Where the power lead enters a servo motor, a small cover must shelter the connections and hold the lead. The housing's flat top is z = 0; x runs rearward from the cover's front face; y is across.

- Lead 6.5 mm, along x, centre at z = 5.1. Its rubber grommet spans x = -1 to 3, tapers from 10.3 to 8.7 mm wide, is rounded at its top, z = 9.85, and wants 0.25 mm of squeeze a side.
- A clamp on the jacket, x = 3 to 9, has two flat ears, 12.5 mm across and 2.4 mm thick. Pull, push and twist must stop there.
- A 1 mm gasket beneath is to be squeezed to 0.8 mm, no further.
- Under it: a plug slot 6.4 x 15.6 mm at x = 20.8, and an earth screw at x = 14, y = -10.4, 4 mm high.
- M2.5 x 10 screws at x = 5 and 23, y = ±13.
- The housing ends at x = 29.
- Coolant splash; 30,000 a year.

Posts, feet and screw bosses all come out of one die, so the cover is cast in A380 and needs no machining. The walls have 2° of draft outside and 4° inside; pockets, bosses, posts, feet and holes have at least 3°.

It is 28.5 mm long, 32 mm wide and 11 mm high above its rim, with 2 mm walls and a sloped roof. Feet 0.8 mm high round the screws land on the housing, so the gasket cannot be crushed and the joint is metal on metal.

The front arch is 9.8 mm wide at the rim, narrower than the clamp's ears, so a pull brings them up against the wall. A post behind each ear stops a push. Another above each, 0.3 mm clear, stops a twist.

The screw heads sit in side pockets on floors 5 mm above the rim, which leaves 4.2 mm of each screw in the housing.

CAD program (CadQuery, mm):

```python
"""Power outlet. Here z = 0 is its rim, 0.8 mm above the housing's top."""

import math
import cadquery as cq

OUTLET_WIDTH, EAVE_HIGH, OUTLET_HIGH, ROOF_WIDTH, HIP_LENGTH, OUTLET_WALL = 32, 6.3, 11, 20, 9, 2
OUTLET_SCREW_SPAN, OUTLET_SCREW_FLOOR, OUTLET_POCKET_R, OUTLET_BOSS_R = 26, 5, 2.8, 4.4
POWER_OUTLET_LENGTH = 28.5
POWER_OUTLET_SCREWS = (5, 23)
GASKET_THICK, SQUEEZE = 1, 0.2
OUTLET_FOOT_R, OUTLET_FOOT_HIGH = 2.6, GASKET_THICK - SQUEEZE  # the screws clamp metal on metal
GROMMET_R = 4.5
GROMMET_ENDS = (-1, 3)
GRIP_WALL = 0.6
GRIP_LENGTH = 6
GRIP_POST, GRIP_POST_R, GRIP_PLAY = (6, 5.3), 1.1, 0.3  # a post over each ear stops a twist, and one behind it a push
CLEARANCE = {2.5: 2.9, 3: 3.4, 4: 4.5}


def lean(depth, angle):
    return depth * math.tan(math.radians(angle))


def outlet_screws(places):
    return [(x, side * OUTLET_SCREW_SPAN / 2) for x in places for side in (-1, 1)]


def hipped(length, wall, draft):
    """The outlet's body, or with a wall the room inside it."""
    eave = EAVE_HIGH - 0.4 * wall
    slant = wall + lean(eave, draft)
    rows = [(0, wall, length - wall, OUTLET_WIDTH - 2 * wall), (eave, slant, length - slant, OUTLET_WIDTH - 2 * slant),
            (OUTLET_HIGH - wall, slant + lean(OUTLET_HIGH - wall - eave, draft), length - HIP_LENGTH - 0.25 * wall, ROOF_WIDTH - 0.7 * wall)]
    sections = [
        cq.Workplane("XY", origin=((front + rear) / 2, 0, z)).rect(rear - front, width).val()
        for z, front, rear, width in rows
    ]
    return cq.Workplane(obj=cq.Solid.makeLoft(sections, True)).edges("not <Z").fillet(0.8)


def side_tabs(places, radius, z):
    """Round-ended tabs that run from each screw out through the side."""
    return (
        cq.Workplane("XY", origin=(0, 0, z))
        .pushPoints([(x, y + math.copysign(5, y)) for x, y in outlet_screws(places)])
        .slot2D(10 + 2 * radius, 2 * radius, 90)
        .extrude(OUTLET_HIGH, taper=-3)
    )


def cones(places, z, bottom, top, height):
    """Upright cones that stand at height z."""
    cone = cq.Solid.makeCone(bottom, top, height)
    return cq.Workplane("XY", origin=(0, 0, z)).pushPoints(places).eachpoint(lambda place: cone.moved(place))


def arch(depth):
    """The grommet's section, which leans in a little toward its top."""
    r = GROMMET_R
    return (
        cq.Workplane("YZ", origin=(GROMMET_ENDS[0], 0, 0))
        .polyline([(-r - 0.4, 0), (r + 0.4, 0), (r - 0.4, 2 * r - 0.2), (0.4 - r, 2 * r - 0.2)])
        .close()
        .extrude(depth)
        .edges("|X and >Z")
        .fillet(r - 0.5)
    )


length = POWER_OUTLET_LENGTH
screws = POWER_OUTLET_SCREWS

x, y = GRIP_POST
axis = GROMMET_R - 0.2
low, ear = axis - 2 * GRIP_WALL, axis + 2 * GRIP_WALL
back = GROMMET_ENDS[1] + GRIP_LENGTH  # the back of an ear
behind = back + GRIP_PLAY + GRIP_POST_R

room = (
    hipped(length, OUTLET_WALL, 4)
    .cut(cones([(behind, -y), (behind, y)], low, GRIP_POST_R, GRIP_POST_R + lean(OUTLET_HIGH, 3), OUTLET_HIGH))
    .cut(side_tabs(screws, OUTLET_BOSS_R, 0))
)

post_foot = ear + GRIP_PLAY
result = (
    hipped(length, 0, 2)
    .cut(room)
    .cut(side_tabs(screws, OUTLET_POCKET_R, OUTLET_SCREW_FLOOR))
    .union(cones([(x, -y), (x, y)], post_foot, GRIP_POST_R, GRIP_POST_R + 0.35, OUTLET_HIGH - OUTLET_WALL / 2 - post_foot))
    .cut(arch(GROMMET_ENDS[1] - GROMMET_ENDS[0] + 0.2))
    .union(cones(outlet_screws(screws), -OUTLET_FOOT_HIGH, OUTLET_FOOT_R - 0.1, OUTLET_FOOT_R, OUTLET_FOOT_HIGH))
    .cut(cones(outlet_screws(screws), -OUTLET_FOOT_HIGH, CLEARANCE[2.5] / 2, CLEARANCE[2.5] / 2 + 0.35, OUTLET_FOOT_HIGH + OUTLET_SCREW_FLOOR))
)
```
